- Bridges a ring-shaped circuit board in a robot joint, grips the harness on the joint's axis, and steadies the end of a turning cable tube.
- Datum: the board's top and its centre.
- Board: 86 mm across, 1.6 mm thick, with a 26 mm hole. Two M3 standoffs lie opposite each other, 38.5 mm from the centre. Parts on the board need at least 6 mm of height between radii of 15 and 33 mm.
- Cable tube: aluminium, bore 25.4 mm at its head, which ends 3.6 mm below the datum. It turns up to 175° each way, at 5°/s at most.
- Harness: a 14 mm bundle, held by a silicone grommet 17.2 mm across and 8 mm long.
- Lead clamp: one M2.5 screw, 17.5 mm from the centre toward a standoff.
- Conditions: live circuits below; -30 to +70 °C.
- Six a year.

This piece slides on an aluminium tube and stands over live circuits, so I mill it from acetal, which runs dry and insulates.

It is a bar 86 mm long and 9 mm wide, with a round hub in the middle. Its top is 12 mm above the board. The arms are 5 mm thick and leave 7 mm free for the board's parts. The M3 heads are sunk to 6 mm above the board, which suits short screws.

A nose of 25.24 mm passes through the board and enters the tube by 5 mm, with 0.08 mm of radial play. Acetal grows faster than aluminium: 12.6 × 50 × 87e-6 = 0.055 mm on the radius at 70 °C, so it still turns freely.

The 17 mm seat squeezes the grommet by 0.2 mm. Below it the bore narrows to 14.5 mm, which passes the bundle and stops the grommet.

The part in build123d (millimetres):

```python
"""Large harness bracket. Bridges the controller on two of its standoffs. Its nose steadies the cable tube, its grommet grips the harness, and one arm takes the lead clamp"""

import math
from dataclasses import dataclass
from build123d import *

CLEAR = {2: 2.4, 2.5: 2.9, 3: 3.4, 4: 4.5, 5: 5.5, 8: 9, 12: 13.5}
HEAD = {2: (3.8, 1.5), 2.5: (4.5, 2), 3: (5.5, 2.5), 4: (7, 3), 5: (8.5, 4), 8: (13, 6), 12: (18, 10)}  # ISO 4762: head, key
JOINT_PLAY = 0.05
LEAD = 0.5  # lead-in chamfer
CORNER = 3.5  # inside corner left by a 6 mm cutter
LUG_RIM = 3.5
BEARING_FROM = 20
WEB_TOP = 11
CUP_FROM = 8
HUB_SKIN = 2
HOUSING_SKIN = 3
STUD_SKIN = 4
HUB_WALL = 7
MOTOR_FLANGE = 3.5
LEDGE = 6
OUTPUT_BEARING_WIDTH = 8
INPUT_BEARING_WIDTH = 7
INPUT_SPACER = 6
WINDING = 6.5
THIN_WALL = 3
BRAKE_LENGTH, CARRIER_THICK, ENCODER_THICK, STANDOFF = 16, 2, 3, 8
BOARD_HOLE_R = 13
BOARD_BOLT_R = 38.5
BOARD_THICK = 1.6
HARNESS_LEG, HARNESS_TOP, HARNESS_ARM, HARNESS_SEAT, HARNESS_WAY = 7, 12, 9, 6, 14.5  # the harness bracket: leg, top and seat are heights from the board's top, arm is the bar's width and way the bore
CLAMP_AT = 17.5
GROMMET_D = 17
GROMMET_LENGTH = 8


@dataclass(frozen=True)
class Size:
    """One of the two joint sizes with its elbow. All round sizes are radii."""
    name: str
    band: float  # the bare housing
    lugs: int
    length: float  # between the two flange faces
    leg: float  # elbow: flange face to the crossing of the axes
    hub: float  # output bearings' bore
    bearing: float  # output bearings' outside
    gear: float  # circular spline
    cup: float  # flexible cup
    cup_length: float
    spline_width: float
    cup_bolts: float
    gear_screw: int  # screws and dowels of cup and circular spline
    clamp_screws: int  # how many
    motor_screws: int  # how many
    journal: float  # input bearings' bore
    seat: float  # wave generator's and brake's seat
    bore: float  # input shaft
    tube: float  # cable tube
    stator: float
    rotor_bore: float
    stack: float
    lid_seat: float  # elbow: slanted face from the crossing of the axes
    lid: tuple  # half length, half width, end radius
    cap: float  # blanket over the lid
    pad: float  # hold-down pad, from each axis
    walls: tuple  # elbow: all round, under the pad and under the lid's seat
    terraces: tuple  # steps of the elbow's cavity, as parts of its radius
    corner: float  # that the T-slot cutter leaves in the elbow's cavity
    scalloped: bool  # the elbow's rims, to save weight

    flange = property(lambda s: s.band + 11)
    bolts = property(lambda s: s.band + 5.5)
    gusset = property(lambda s: LUG_RIM + s.flange - s.band)
    pilot = property(lambda s: s.band - 3)
    spigot = property(lambda s: s.pilot - JOINT_PLAY)
    half_pitch = property(lambda s: 180 / s.lugs)
    output_bearing = property(lambda s: (s.hub, s.bearing, OUTPUT_BEARING_WIDTH))
    input_bearing = property(lambda s: (s.journal, s.journal_outside, INPUT_BEARING_WIDTH))
    bearing_to = property(lambda s: s.length - 21)
    spacer = property(lambda s: s.bearing_to - BEARING_FROM - 2 * OUTPUT_BEARING_WIDTH)
    clamp_bolts = property(lambda s: s.hub - HUB_WALL / 2)
    track = property(lambda s: (s.hub - 18, s.hub - HUB_WALL))
    motor_flange = property(lambda s: s.bearing - 1)
    motor_bolts = property(lambda s: s.bearing - 7)
    spline_bolts = property(lambda s: s.gear - 5)
    gear_to = property(lambda s: CUP_FROM + s.cup_length)
    gear_from = property(lambda s: s.gear_to - s.spline_width)
    journal_outside = property(lambda s: s.journal + 6)
    journal_from = property(lambda s: s.gear_to + 8)
    journal_to = property(lambda s: s.journal_from + 2 * INPUT_BEARING_WIDTH + INPUT_SPACER)
    stack_from = property(lambda s: s.journal_to + 4 + WINDING)
    motor_to = property(lambda s: s.stack_from + s.stack + WINDING + 2)
    motor = property(lambda s: s.stator + 8.5)
    waist = property(lambda s: s.stator + THIN_WALL)
    hub_relief = property(lambda s: (s.hub - HUB_SKIN, (WEB_TOP + 1, s.bearing_to - 8.5)))
    seat_relief = property(lambda s: (s.band - STUD_SKIN, (BEARING_FROM + OUTPUT_BEARING_WIDTH + 1, s.bearing_to - OUTPUT_BEARING_WIDTH - 1)))
    ledge_relief = property(lambda s: (s.band - HOUSING_SKIN, (s.bearing_to + 3, s.length - MOTOR_FLANGE - LEDGE)))
    ledge = property(lambda s: s.motor_bolts - 4.5)
    cup_boss = property(lambda s: s.cup_bolts + 6)
    collar = property(lambda s: s.journal + 2)
    rotor_relief = property(lambda s: (s.rotor_bore - THIN_WALL, (s.stack_from - 1, s.stack_from + s.stack - 2)))
    brake_bolts = property(lambda s: s.stator + 4)
    thread = property(lambda s: s.seat - 1.5)
    carrier_at = property(lambda s: s.motor_to + BRAKE_LENGTH)
    encoder_at = property(lambda s: s.carrier_at + CARRIER_THICK)
    board_at = property(lambda s: s.encoder_at + ENCODER_THICK + STANDOFF)
    tube_to = property(lambda s: s.board_at - 2)
    dart = property(lambda s: round(s.cap / math.sqrt(2)) - BLANKET_BULGE)


LARGE = Size("Large", band=100, lugs=18, length=84, leg=115, hub=85, bearing=93,
             gear=55, cup=41, cup_length=44, spline_width=16, cup_bolts=25, gear_screw=5, clamp_screws=12, motor_screws=12,
             journal=20, seat=19, bore=15.5, tube=14, stator=42.5, rotor_bore=26, stack=23,
             lid_seat=20, lid=(136, 105, 76), cap=45, pad=28, walls=(4, 9, 11), terraces=(0.62, 0.22), corner=32, scalloped=False)
TUBE_WALL, TUBE_SKIM, TUBE_GUIDE = 1.5, 0.2, 5
BLANKET_BULGE = 5


def polar(r, angle):
    return r * math.cos(math.radians(angle)), r * math.sin(math.radians(angle))


def chamfered(points):
    """The corners of an outline; a third number breaks that corner."""
    out = []
    for before, point, after in zip(points[-1:] + points, points, points[1:] + points[:1]):
        here = Vector(*point[:2])
        legs = [here + (Vector(*p[:2]) - here).normalized() * point[2] for p in (before, after)] if len(point) == 3 else [here]
        out += [(p.X, p.Y) for p in legs]
    return out


def anticlockwise(points):
    area = sum(a[0] * b[1] - b[0] * a[1] for a, b in zip(points, points[1:] + points[:1]))
    return points if area > 0 else points[::-1]


def section(profile):
    """Half of a turned piece, from (radius, height) corners."""
    with BuildSketch(Plane.XZ) as sketch:
        Polygon(*anticlockwise(chamfered(profile)), align=None)
    return sketch.sketch


def drilled(d, depth):
    Cylinder(d / 2, depth, align=(Align.CENTER, Align.CENTER, Align.MAX), mode=Mode.SUBTRACT)


def counterbored(d, depth, sink):
    drilled(CLEAR[d], depth)
    drilled(HEAD[d][0] + 1, sink)


def up(z):
    return Pos(0, 0, z)


def circle_of(r, count, start, face):
    """Places on a bolt circle; face is up(z), their height."""
    return [Pos(*polar(r, start + 360 * k / count)) * face for k in range(count)]


def harness_nose(s):
    """Radius and lower end of the bracket's nose."""
    return s.tube - TUBE_WALL + TUBE_SKIM - 0.08, s.tube_to - TUBE_GUIDE - s.board_at - BOARD_THICK


s = LARGE

(nose, end), hub = harness_nose(s), BOARD_HOLE_R + 0.5
with BuildPart() as bracket:
    with BuildSketch() as bridge:
        Rectangle(2 * BOARD_BOLT_R + HARNESS_ARM, HARNESS_ARM)
        Circle(hub + LEAD)
        fillet(bridge.vertices(), CORNER)
    extrude(amount=HARNESS_TOP)
    with BuildSketch():  # room for the board's parts
        Circle(BOARD_BOLT_R - HARNESS_ARM / 2)
        Circle(hub, mode=Mode.SUBTRACT)
    extrude(amount=HARNESS_LEG, mode=Mode.SUBTRACT)
    revolve(section([(0, end), (nose, end, LEAD), (nose, 0), (0, 0)]), Axis.Z)
    with Locations(up(HARNESS_TOP)):
        drilled(HARNESS_WAY, HARNESS_TOP - end)
        drilled(GROMMET_D, GROMMET_LENGTH)
    with Locations(circle_of(BOARD_BOLT_R, 2, 0, up(HARNESS_TOP))):
        counterbored(3, HARNESS_TOP, HARNESS_TOP - HARNESS_SEAT)
    with Locations((CLAMP_AT, 0, HARNESS_TOP)):
        drilled(2.5, HARNESS_TOP - HARNESS_LEG)

result = bracket.part
```
